- What it does: frames the air inlet and the camera eye on a drone's nose, and covers the cut edges of the body covers behind it.
- Datum: the body's long axis, seen from straight ahead.
- Inlet: a mouth with round ends, 556 x 94 mm, centred 14 mm below the axis. The covers are cut back at least 7 mm outside it.
- Camera: an oval face of 36 x 24 mm, centred 110 mm below the axis.
- Fixing: glued to the upper cover and to the inlet duct behind the mouth's edge. The lower cover must come off, so it is not glued: two 2.9 mm tapping screws hold the chin through 3.4 mm holes in that cover, 24 mm either side of the camera's centre and level with it, square to the skin. Their heads, 5.5 mm wide, lie on the chin.
- It lies on the outside of the nose, which curves both ways and sweeps back about 85 mm by the mouth's ends.
- Loads: air pressure in flight and an occasional knock.
- Sun, rain, -25 to +35 °C; it is the first thing people see.
- 60 a year.

This is a thin, visible skin on a doubly curved nose, with no real load. Formed sheet suits it: one simple tool gives the curve, and a router cuts the outline and windows. I use ASA, 1.2 mm thick, because it keeps its colour and toughness in sunlight.

The rim reaches 11 mm outside the mouth, which covers the 7 mm cut-back and leaves 4 mm lying on the upper cover. Below, it widens into a chin panel that runs down to 134 mm under the axis, with corners rounded to 12 mm.

The inlet window is slightly smaller than the mouth, so the edge hides the duct behind it. The camera's window is 37 x 25 mm, half a millimetre clear all round. The inner face stands 0.12 mm off the covers to leave room for glue.

The chin has two holes of 3.4 mm for its screws, 24 mm either side of the camera's centre, drilled square to the skin and in line with those in the lower cover. Without them the screws would meet solid sheet and the chin couldn't be fastened. Nearly 4 mm of sheet stays between each hole and the camera's window, so the screw heads lie wholly on the chin.

The model, in CadQuery:

```python
"""Nose surround."""

import functools
import math
from itertools import accumulate
import cadquery as cq

WALL = 1.2
BOND = 0.12
POD_ROWS = [  # along the pod, half width, and the heights of shoulder, spine, chine and belly
    (-388, 85, 20, 20, -58, -58),
    (-378, 142, 37, 37, -89, -89),
    (-358, 202, 57, 57, -119, -119),
    (-325, 259, 80, 80, -142, -142),
    (-275, 306, 106, 110, -154, -156),
    (-205, 344, 131, 143, -160, -180),
    (-115, 370, 146, 164, -163, -198),
    (-15, 381, 153, 173, -155, -191),
    (85, 383, 150, 168, -143, -172),
    (175, 373, 141, 156, -131, -142),
    (250, 345, 130, 142, -116, -116),
    (305, 295, 120, 126, -96, -96),
    (345, 220, 110, 113, -76, -76),
    (375, 120, 100, 100, -57, -57),
]
POD_UPPER = [(0, 1), (0.18, 1), (0.33, 1), (0.4, 0.95), (0.46, 0.55), (0.52, 0.15), (0.6, 0), (0.72, 0), (0.84, 0), (0.93, 0), (0.985, 0), (1, 0)]  # share of the half width, share of the spine
POD_LOWER = [(0.95, 0), (0.895, 0), (0.85, 0.35), (0.79, 0.85), (0.7, 1.1), (0.58, 1.1), (0.42, 1.05), (0.22, 1), (0, 1)]  # share of the half width, share of the belly
POD_HALF = 385
POD_WAIST = (0.994, 0.15)
MOUTH = (556, 94)
MOUTH_Z = -14
MOUTH_LIP = 11
MOUTH_FRONT = -392
MOUTH_BACK = -272
CHIN = [(188, -60), (168, -98), (156, -134)]
EYE = (36, 24)
EYE_Z = -110
CHIN_SCREW_Y = 24
CHIN_HOLE = 3.4  # for a 2.9 mm tapping screw, as in the lower cover
SIDES = (1, -1)  # starboard, port


def pod_section(x, half, shoulder, spine, chine, belly):
    above, below = 2.15 + 0.7 * (x / POD_HALF) ** 2, 2.8
    side = [(f * half, (1 - k) * shoulder * (1 - f**above) ** (1 / above) + k * spine * (1 - 0.1 * f * f)) for f, k in POD_UPPER]
    side.append((POD_WAIST[0] * half, POD_WAIST[1] * chine))  # keeps the widest line on the seam
    side += [(f * half, chine * (1 - f**below) ** (1 / below) + k * (belly - chine)) for f, k in POD_LOWER]
    return side[::-1]


def pod_loft(sections):
    widest = pod_section(*POD_ROWS[7])
    run = [0, *accumulate(math.dist(a, b) for a, b in zip(widest, widest[1:]))]
    tangents = [cq.Vector(0, s, 0) for s in SIDES]
    halves = [cq.Edge.makeSpline([cq.Vector(x, *spot) for spot in spots], tangents, parameters=run, scale=False) for x, spots in sections]
    wires = [cq.Wire.assembleEdges([half, half.mirror("XZ")]) for half in halves]
    return cq.Workplane(obj=cq.Solid.makeLoft(wires))


@functools.cache
def pod_normals():
    sections = [(row[0], pod_section(*row)) for row in POD_ROWS]
    flank = pod_loft(sections).faces(">Y").val()
    return [(x, [(y, z, flank.normalAt(cq.Vector(x, y, z))) for y, z in spots]) for x, spots in sections]


@functools.cache
def pod(grow=0.0):
    """The outer body from which every cover is cut, grown or shrunk by a wall."""
    sections = []
    for x, spots in pod_normals():
        shift = grow * sum(n.x for *_, n in spots) / len(spots)
        rest = lambda n: (grow - shift * n.x) / (1 - n.x**2)
        sections.append((x + shift, [(y and y + n.y * rest(n), z + n.z * rest(n)) for y, z, n in spots]))
    return pod_loft(sections)


def oval(size, z):
    """A slot-shaped bar through the nose."""
    return cq.Workplane("YZ", origin=(MOUTH_FRONT, 0, z)).slot2D(*size).extrude(MOUTH_BACK - MOUTH_FRONT)


def mouth(grow, shorter=0):
    return oval((MOUTH[0] + 2 * grow - shorter, MOUTH[1] + 2 * grow), MOUTH_Z)


def surround_outline():
    chin = (
        cq.Workplane("YZ", origin=(MOUTH_FRONT, 0, 0))
        .polyline(CHIN[::-1] + [(-y, z) for y, z in CHIN])
        .close()
        .extrude(MOUTH_BACK - MOUTH_FRONT)
    )
    corners = cq.selectors.BoxSelector((MOUTH_FRONT, -200, -150), (MOUTH_BACK, 200, -65))
    return mouth(MOUTH_LIP).union(chin).edges("|X").edges(corners).fillet(12)


def on_skin(y, z):
    """The tangent plane where a line from inside leaves the starboard side of the nose."""
    line = cq.Edge.makeLine(cq.Vector(0, y, z), cq.Vector(2 * MOUTH_FRONT, y, z))
    at = cq.Workplane(obj=line.intersect(pod().val())).vertices("<X").val().Center()
    return cq.Plane(at, normal=pod().faces(">Y").val().normalAt(at))


outer = BOND + WALL
inner = BOND

# Where the chin's two screws pass through the lower cover, square to its skin.
screw = cq.Workplane(on_skin(CHIN_SCREW_Y, EYE_Z)).cylinder(1.5 * CHIN_HOLE, CHIN_HOLE / 2)

result = (
    surround_outline()
    .cut(oval([e + 1 for e in EYE], EYE_Z))  # camera window
    .cut(mouth(-0.6, 7))  # inlet
    .intersect(pod(outer))
    .cut(pod(inner))
    .cut(screw)
    .cut(screw.mirror("XZ"))
)
```
